The drum joins the wrist to the forearm and holds the wrist-roll reducer. It carries 16 kg 583 mm ahead of the forearm's face, and up to 137 N m of twist.

From that face forward, with 90° up: the forearm has a 120 mm recess, 5 deep, a 5 mm dowel at 0° and twelve M5 threads, both on a 136 circle; the threads lie 8°, 40° and 56° each side of top and bottom. The reducer's flange (115 × 9, twelve M4 screws on 102) seats at 60; its 90 mm body reaches 27.5 behind. A 50 mm coupling turns inside from 6 onward. At 75 a seal ring with a 120 mm spigot closes the front, under the same long M5 screws plus four of its own at 24°. A gauge bar, 16 wide, lies at −18° with its underside at radius 72, screwed at 37 and 53. 1,200 a year.

The payload bends the joint with 157 N × 0.583 m = 92 N m, little for a closed ring 150 mm across, so A356-T6 is strong enough and keeps the arm's end light. A round, open shape suits a gravity die, and at 1,200 a year the die pays. It is turned all over, because both ends and the reducer's seat must run true.

A 119.9 mm spigot centres it in the forearm. The spigot is 4.5 mm long in a recess 5 deep, which leaves a gap of 0.5 mm at its end. At the full 5 mm there would be none, and a spigot a hair too long would hold the drum off the forearm's face. Inside, the bore steps from 53 mm at the rear to 88, which clears the coupling, then to 90 for the reducer's body and 120 for its flange and the ring's spigot.

The twelve 5.5 mm screw holes are 75 mm long, so they are drilled 38 mm from each end to meet in the middle. The gap in the screw pattern near 0° leaves room for the dowel hole and for a flat-bottomed slot 16.1 mm wide, which keeps the gauge bar square.

The model, in build123d:

```python
"""Wrist drum. z runs forward, with the forearm's face at z = 395; +x is at 0 degrees and +y, at 90, is up."""

import math
from bisect import bisect
from collections import namedtuple
from build123d import *

Seat = namedtuple("Seat", "plane d depth stock lead cored at", defaults=(0, 0, 0, [(0, 0)]))  # round face or bore
Recess = namedtuple("Recess", "plane length width radius depth stock at", defaults=(0, [(0, 0)]))  # flat, pocket or keyseat
Drilled = namedtuple("Drilled", "plane at d depth")
Reamed = namedtuple("Reamed", "plane at d depth")
Tapped = namedtuple("Tapped", "plane at d depth run_out fine", defaults=(4, 0))  # run_out: pitches of pilot hole under the thread; fine: its pitch, if not coarse
Groove = namedtuple("Groove", "plane d width depth")  # ring groove in a face
Track = namedtuple("Track", "plane r width depth half stock", defaults=(0,))  # arc slot, so many degrees to each side of the plane's first direction
Notch = namedtuple("Notch", "plane length depth")  # V groove of 90 degrees along the plane's first direction
Relief = namedtuple("Relief", "plane length radius")  # ball-ended groove along the plane's first direction; the ball's centre runs on the plane
Journal = namedtuple("Journal", "plane d depth cast lead")  # round spigot
Turned = namedtuple("Turned", "outside inside lead grooves reliefs", defaults=([], 0.5, [], []))  # steps (diameter, from, to) along z; reliefs: grooves in the bore
PITCH = {3: 0.5, 4: 0.7, 5: 0.8, 6: 1, 8: 1.25, 10: 1.5, 12: 1.75, 20: 2.5}
CLEAR = {3: 3.4, 4: 4.5, 5: 5.5, 6: 6.6, 8: 9, 10: 11, 20: 22}
WIDE_SLIP = 0.1
PX = (1, 0, 0)
PY = (0, 1, 0)
PZ = (0, 0, 1)
MZ = (0, 0, -1)


def on(normal, x=0, y=0, z=0):
    """A plane through a point. Its first direction is +x, or +y if it faces along x."""
    return Plane((x, y, z), PY if normal[0] else PX, normal)


def polar(r, angle):
    return (r * math.cos(math.radians(angle)), r * math.sin(math.radians(angle)))


def ring(circle, count, start=0):
    return [polar(circle / 2, start + 360 * k / count) for k in range(count)]


def corners(length, width):
    return [(i * length / 2, j * width / 2) for i, j in ((1, 1), (-1, 1), (-1, -1), (1, -1))]


def radial(angle, r, z):
    """A plane that faces away from the z axis; its second direction is +z."""
    return Plane((*polar(r, angle), z), (*polar(1, angle + 90), 0), (*polar(1, angle), 0))


def lengthwise(plane):
    """The same plane, with its second direction first."""
    return Plane(plane.origin, plane.y_dir, plane.z_dir)


GAUGE_REACH = 20
WAVE_CIRCLE = 102
WAVE_BODY = 90
WAVE_SCREWS = 12
NOSE_X = 395
DRUM_CIRCLE, DRUM_PILOT, DRUM_PITCH = 136, 120, 16  # the screws stand in two groups of eight, so many degrees apart
TIE_FIX, RING_FIX = ([polar(DRUM_CIRCLE / 2, middle + side * k * DRUM_PITCH) for middle in (90, 270) for side in (-1, 1) for k in places] for places in ((0.5, 2.5, 3.5), (1.5,)))
DOWELS = {"Drum dowel": (5, 16), "Neck dowel": (5, 16), "Nose dowel": (4, 12), "Holder dowel": (3, 10)}  # they clock what carries a gauge or its notch
DRUM_PIN = [(DRUM_CIRCLE / 2, 0)]


def dowel_hole(name, plane, at):
    """It takes half of the dowel, with a millimetre to spare."""
    d, length = DOWELS[name]
    return Reamed(plane, at, d, length / 2 + 1)


A4_SEAT = 455
DRUM_END = 470
DRUM = Turned([(DRUM_PILOT - WIDE_SLIP, NOSE_X - 4.5, NOSE_X), (154, NOSE_X, 403), ((152, 150), 403, 454), ((150, 147), 454, 459), (147, 459, DRUM_END)],
              [(53, NOSE_X - 4.5, 398), (WAVE_BODY - 2, 398, 425), (WAVE_BODY, 425, A4_SEAT), (120, A4_SEAT, DRUM_END)])  # the spigot ends 0.5 short of the floor of the forearm's recess
A4_GAUGE_ANGLE = -18
A4_LAND = radial(A4_GAUGE_ANGLE, 62, 500)
A4_GAUGE = A4_LAND.offset(GAUGE_REACH)
A4_HOLDER, A4_HOLDER_FIX = (16, 10, -76, 10), [(0, -68), (0, -52)]  # flat bar: width, thickness, and its ends from the gauge
DRUM_CUTS = {
    "tie holes, front half": Drilled(on(PZ, z=DRUM_END), TIE_FIX, CLEAR[5], 38),
    "ring threads": Tapped(on(PZ, z=DRUM_END), RING_FIX, 5, 14),
    "reducer threads": Tapped(on(PZ, z=A4_SEAT), ring(WAVE_CIRCLE, WAVE_SCREWS), 4, 12.5),
    "tie holes, rear half": Drilled(on(MZ, z=NOSE_X), TIE_FIX, CLEAR[5], 38),
    "dowel": dowel_hole("Drum dowel", on(MZ, z=NOSE_X), DRUM_PIN),
    "holder slot": Recess(lengthwise(A4_GAUGE.offset(-A4_HOLDER[1])), 60, A4_HOLDER[0] + WIDE_SLIP, 5, 0, 5, [(-52, 0)]),
    "holder threads": Tapped(A4_GAUGE.offset(-A4_HOLDER[1]), A4_HOLDER_FIX, 5, 12)}


def spun(points, plane=Plane.XY):
    """An outline of (radius, height) points, revolved about the plane's normal."""
    with BuildPart() as part:
        with BuildSketch(Plane.XZ):
            with BuildLine():
                Polyline(*points, close=True)
            make_face()
        revolve(axis=Axis.Z)
    return plane.location * part.part


def dome(points, plane):
    """The same, closed to the axis at both ends."""
    return spun([(0, points[0][1]), *points, (0, points[-1][1])], plane)


def outline(points, plane=Plane.XY, radius=0):
    with BuildSketch(plane) as sketch:
        with BuildLine():
            Polyline(*points, close=True)
        make_face()
        if radius:
            fillet(sketch.vertices(), radius)
    return sketch.sketch


def room_of(cut):
    """The metal that one machined feature takes away."""
    p = cut.plane
    if isinstance(cut, Journal):
        r, far = cut.d / 2, cut.cast / 2 + 2
        return [spun([(r - cut.lead, 0), (r, -cut.lead), (r, -cut.depth), (far, -cut.depth), (far, 0)], p)]
    if isinstance(cut, Groove):
        return [spun([(cut.d / 2 + x, y - cut.depth / 2) for x, y in corners(cut.width, cut.depth)], p)]
    if isinstance(cut, Track):
        with BuildPart() as slot:
            with BuildSketch(p.offset(-cut.depth)):
                SlotArc(Edge.make_three_point_arc(*(polar(cut.r, a) for a in (-cut.half, 0, cut.half))), cut.width)
            extrude(amount=cut.depth + cut.stock, dir=p.z_dir)
        return slot.solids()
    if isinstance(cut, Notch):
        vee = [(0, -cut.depth), (2 * cut.depth, cut.depth), (-2 * cut.depth, cut.depth)]
        return [Solid.extrude(outline(vee, Plane(p.origin - p.x_dir * cut.length / 2, p.y_dir, p.x_dir)).face(), p.x_dir * cut.length)]
    if isinstance(cut, Relief):
        with BuildPart() as groove:
            with BuildSketch():
                SlotCenterToCenter(cut.length, 2 * cut.radius)
                split(bisect_by=Plane.XZ)
            revolve(axis=Axis.X, revolution_arc=180)
        return [p.location * groove.solid()]
    places = [p.shift_origin(p.from_local_coords((*at, 0))) for at in cut.at]
    if isinstance(cut, Recess):
        with BuildPart() as pocket:
            with BuildSketch(*(q.offset(-cut.depth) for q in places)):
                if 2 * cut.radius < cut.width:
                    RectangleRounded(cut.length, cut.width, cut.radius)
                else:
                    SlotOverall(cut.length, cut.width)
            extrude(amount=cut.depth + cut.stock)
        return pocket.solids()
    r = cut.d / 2
    if isinstance(cut, Seat) and cut.lead:
        steps = [(r, -cut.depth), (r, -cut.lead), (r + cut.lead, 0)] + [(r + cut.lead, cut.stock)] * bool(cut.stock)
    elif isinstance(cut, Tapped):
        pitch = cut.fine or PITCH[cut.d]
        pilot = r - pitch / 2
        steps = [(pilot, -cut.depth - cut.run_out * pitch), (pilot, -cut.depth), (r, -cut.depth), (r, 0)]
    else:
        steps = [(r, -cut.depth), (r, cut.stock if isinstance(cut, Seat) else 0)]
    tool = dome(steps, Plane.XY)
    return [q.location * tool for q in places]


def machine(cuts):
    """Cuts the listed features from the part being built."""
    add([room for cut in cuts.values() for room in room_of(cut)], mode=Mode.SUBTRACT, clean=False)


def contour(steps, lead, side):
    """(radius, z) along turned steps, with a chamfer on each standing corner. side: 1 outside, -1 inside."""
    ends = [[(d / 2, z) for d, z in zip(s[0] if isinstance(s[0], tuple) else (s[0], s[0]), s[1:])] for s in steps]
    points = []
    for k, ((r0, z0), (r1, z1)) in enumerate(ends):
        rise = side * (r0 - ends[k - 1][1][0]) if k else 2 * lead
        fall = side * (r1 - ends[k + 1][0][0]) if k + 1 < len(ends) else 2 * lead
        a, b = (min(lead, step / 2) if step > 0.1 else 0 for step in (rise, fall))
        points += [(r0 - side * a, z0), (r0, z0 + a)] if a else [(r0, z0)]
        points += [(r1, z1 - b), (r1 - side * b, z1)] if b else [(r1, z1)]
    return list(dict.fromkeys(points))


def turned(piece):
    """The solid of revolution of a Turned list."""
    outside, inside = contour(piece.outside, piece.lead, 1), contour(piece.inside, piece.lead, -1)
    for points, grooves in ((outside, piece.grooves), (inside, piece.reliefs)):
        for d, low, high in grooves:
            k = bisect([z for _, z in points], low)
            points[k:k] = [(points[k][0], low), (d / 2, low), (d / 2, high), (points[k][0], high)]
            points[:] = [p for p in points if points.count(p) == 1]  # a groove at a shoulder runs on down its face
    if not inside:
        return dome(outside, Plane.XY)
    if inside[0][1] > outside[0][1]:
        inside = [(0, outside[0][1]), (0, inside[0][1]), (inside[1][0], inside[0][1]), *inside[2:]]
    return spun([*outside, *inside[::-1]])


def finished(blank, *cuts):
    """A casting or turned blank with its milled and drilled features."""
    with BuildPart() as part:
        add(blank)
        for listed in cuts:
            machine(listed)
    return part.part


result = finished(turned(DRUM), DRUM_CUTS)
```
